A pluggable module is held by two spring fingers of its cage. This part lifts both when a hinged handle draws it 1.8 mm forward. Datum: x from front, y from centre, z from underside; mm.

- Shell: side channels from y ±8.575 to ±9.175, z 1.9 to 6.2, open below ahead of x 9.6 and above ahead of x 4.3; spring slots over them, x 3 to 11.4, z 6.1 to 7.6, reach in to y ±6.75 and are open to the front at z 6.5 to 7.2; nose underside z −0.6. Recesses reach y ±7.725 ahead of x 27.1; pockets behind, 2.1 high at z 4.05, end at x 29.6.
- Fingers: lift from 0.85 deep to flush; 14 N for both.
- Handle: Ø1.2 studs move from (x 1.6, z 3.4) to (−0.2, 1.2) about Ø1.5 pins at (1.8, 1.4), and must stop there.
- Handle bumps at (2, 6.75) reach 0.3 past the part's outer faces, radius 0.85 there; they must snap free. Room behind: 0.35.
- Springs: Ø1.3, front ends x 3, y ±7.5, z 6.85, fitted length 7.3; they push it rearward.
- 50,000 a year.

Both sides must move together, so one strip is bent into a U, with a 5.2 mm beam under the nose and an arm in each channel. It is 0.5 mm half-hard stainless 304 from a progressive die. The temper lets the cheeks spring 0.3 mm aside at the bumps without taking a set.

Each 1.5 mm wide tip dips 0.85 mm, climbs at 45° and ends in a crest flush with the side. The crest falls away at 8° so that its end cannot stub on the cage.

A closed L-shaped window does three jobs. Its 1.3 mm upright takes the stud in both directions, its sill stops the stud, and its 1.6 mm high foot rides on the pivot pin. A horn ahead of each bump forms the snap.

Over each arm, a bent tab takes the spring. Its 2.8 mm pilot reaches the middle of the spring at full stroke, when 5.5 mm is left, and keeps it from buckling.

The part in CadQuery (millimetres):

```python
"""Slider."""

import cadquery as cq
from math import cos, radians, sin, tan

WIDTH = 18.35
HEIGHT = 8.5
SIDE = WIDTH / 2
SHOULDER_X = 27.1
SEAM = 1.9
NOSE_Z = -0.6
SLIDER_T, SLIDER_PLAY = 0.5, 0.1
BEAM_Z, BEAM_L = NOSE_Z - 2 * SLIDER_PLAY - SLIDER_T, 5.2
ARM_Z0, ARM_Z1, ARM_X = SEAM + SLIDER_PLAY, 6.1, 23.6
FINGER_Z, FINGER_W, FINGER_DIP, DIP_ANGLE, CAM_ANGLE = (ARM_Z0 + ARM_Z1) / 2, 1.5, 0.85, 40, 45
FINGER_Y, CREST_RISE = SIDE - SLIDER_T / 2, FINGER_DIP + 0.04  # arm and crest are flush with the side
CREST_X = SHOULDER_X + 0.1 + CREST_RISE / tan(radians(CAM_ANGLE))
CREST_L = 1.3
CREST_ANGLE = 8
FINGER = [(ARM_X, FINGER_Y), (ARM_X + 0.4, FINGER_Y), (ARM_X + 0.4 + FINGER_DIP / tan(radians(DIP_ANGLE)), FINGER_Y - FINGER_DIP), (SHOULDER_X + 0.1, FINGER_Y - FINGER_DIP),
          *[(CREST_X + run * cos(radians(CREST_ANGLE)), FINGER_Y - FINGER_DIP + CREST_RISE - run * sin(radians(CREST_ANGLE))) for run in (0, CREST_L)]]
NOTCH_X0, NOTCH_X1, NOTCH_Y = 1, 3.3, 7.5
TAB_X0 = 10.3
TAB_X1 = 11.2
SPRING_D = 1.3
SPRING_X = 3
SPRING_Y = 7.5
SPRING_Z = ARM_Z1 + 1.5 * SLIDER_T
TAB_Y, PILOT_L, PILOT_W = SPRING_Y - SPRING_D / 2, 2.8, 0.6  # the pilot reaches the squeezed spring's middle, so that it can't buckle
PILOT = [(TAB_X0 - run, SPRING_Y + s * PILOT_W / 2, 0.25 * bool(run)) for run, s in ((0, 1), (PILOT_L, 1), (PILOT_L, -1), (0, -1))]
BAIL_Y = SIDE + 0.05
PIVOT_X = 1.8
PIVOT_Z = 1.4
PIN_D = 1.5
PIN_PLAY = 0.1
SLOT = (PIN_D + PIN_PLAY) / 2
STUD_D = 1.2
CRANK = 2
LEAD = 0.2
STUD_X, STUD_Z, STROKE = PIVOT_X - LEAD, PIVOT_Z + CRANK, CRANK - LEAD
BUMP_X, BUMP_Z, BUMP_D, BUMP_H, HORN_W = 2, 6.75, 1.1, 0.35, 0.7
BUMP_R = BUMP_D / 2 + BUMP_H - (BAIL_Y - SIDE)  # where it passes the slider's face
HORN_X, HORN_Z = BUMP_X - BUMP_R, BUMP_Z + 0.6
SLIDER_TOP = [(0, 4.4, 0.4), (HORN_X - HORN_W, 5.4, 0.4), (HORN_X - HORN_W, HORN_Z, 0.3), (HORN_X, HORN_Z, 0.3), (HORN_X, BUMP_Z - BUMP_R - 0.1, 0.6),
              (SPRING_X, BUMP_Z - BUMP_R - 0.1, 0.5), (SPRING_X, ARM_Z1 + 0.5, 0.25), (BEAM_L, ARM_Z1 + 0.5, 0.3), (BEAM_L + 0.3, ARM_Z1, 0.3)]
BEND_Z = BEAM_Z + 2 * SLIDER_T
SLIDER_BELLY = [(ARM_X, ARM_Z0, 0.4), (BEAM_L + 0.1, ARM_Z0, 1.5), (BEAM_L, BEND_Z, 0)]
CAM_X0, CAM_X1, CAM_X2 = STUD_X - STUD_D / 2, STUD_X + STUD_D / 2 + PIN_PLAY, PIVOT_X + STROKE + SLOT + 0.1
CAM_Z0, CAM_Z1, CAM_Z2 = PIVOT_Z - SLOT, PIVOT_Z + SLOT, STUD_Z + STUD_D / 2 + 0.15
CAM_WINDOW = [(CAM_X0, CAM_Z0, 0.6), (CAM_X2, CAM_Z0, 0.75), (CAM_X2, CAM_Z1, 0.75), (CAM_X1, CAM_Z1, 0.25), (CAM_X1, CAM_Z2, 0.6), (CAM_X0, CAM_Z2, 0.6)]


def outline(corners):
    """A polygon of (u, v) or (u, v, corner radius)."""
    points = [c[:2] for c in corners]
    face = cq.Sketch().polygon([*points, points[0]])
    for u, v, r in (c for c in corners if any(c[2:])):
        face = face.reset().vertices(cq.selectors.NearestToPointSelector((u, v, 0))).fillet(r)
    return face.reset()


def strip(line, thickness):
    """The section of sheet bent along a middle line; the inside radius is one thickness."""
    points = [cq.Vector(*p) for p in line]
    ways = [(b - a).normalized() for a, b in zip(points, points[1:])]
    left, right = [], []
    for p, w0, w1 in zip(points, ways[:1] + ways, ways + ways[-1:]):
        miter = cq.Vector(-w0.y - w1.y, w0.x + w1.x) * (thickness / 2 / (1 + w0.dot(w1)))
        if w0 == w1:  # an end of the line
            radii = 0, 0
        elif w0.cross(w1).z > 0:
            radii = thickness, 2 * thickness
        else:
            radii = 2 * thickness, thickness
        left.append((p.x + miter.x, p.y + miter.y, radii[0]))
        right.append((p.x - miter.x, p.y - miter.y, radii[1]))
    return outline(left + right[::-1])


def across(corners):
    """Extrudes a side outline (x, z) over the whole width."""
    return cq.Workplane("XZ", origin=(0, SIDE, 0)).placeSketch(outline(corners)).extrude(WIDTH)


def prism(corners, z0, z1):
    """A plan outline grown from z0 to z1."""
    return cq.Workplane("XY", origin=(0, 0, z0)).placeSketch(outline(corners)).extrude(z1 - z0)


z = BEAM_Z + SLIDER_T / 2
slider = (
    cq.Workplane("YZ")
    .placeSketch(strip([(-FINGER_Y, HEIGHT), (-FINGER_Y, z), (FINGER_Y, z), (FINGER_Y, HEIGHT)], SLIDER_T))
    .extrude(ARM_X)
    .intersect(across([(BEAM_L, BEAM_Z), *SLIDER_BELLY[::-1], (ARM_X, ARM_Z1, 0.4), *SLIDER_TOP[::-1], (0, BEAM_Z)]))
    .cut(across(CAM_WINDOW))
)
for s in (1, -1):
    finger = (
        cq.Workplane("XY", origin=(0, 0, FINGER_Z - FINGER_W / 2))
        .placeSketch(strip([(x, s * y) for x, y in FINGER], SLIDER_T))
        .extrude(FINGER_W)
    )
    tab = (
        cq.Workplane("YZ", origin=(TAB_X0, 0, 0))
        .placeSketch(strip([(s * FINGER_Y, ARM_Z1 - 0.5), (s * FINGER_Y, SPRING_Z), (s * TAB_Y, SPRING_Z)], SLIDER_T))
        .extrude(TAB_X1 - TAB_X0)
    )
    pilot = prism([(x, s * y, r) for x, y, r in PILOT], SPRING_Z - SLIDER_T / 2, SPRING_Z + SLIDER_T / 2)
    notch = prism([(NOTCH_X0, s * NOTCH_Y, 0.3), (NOTCH_X1, s * NOTCH_Y, 0.3), (NOTCH_X1, s * SIDE), (NOTCH_X0, s * SIDE)], BEAM_Z, BEND_Z)
    slider = slider.union(finger).union(tab).union(pilot).cut(notch)

result = slider
```
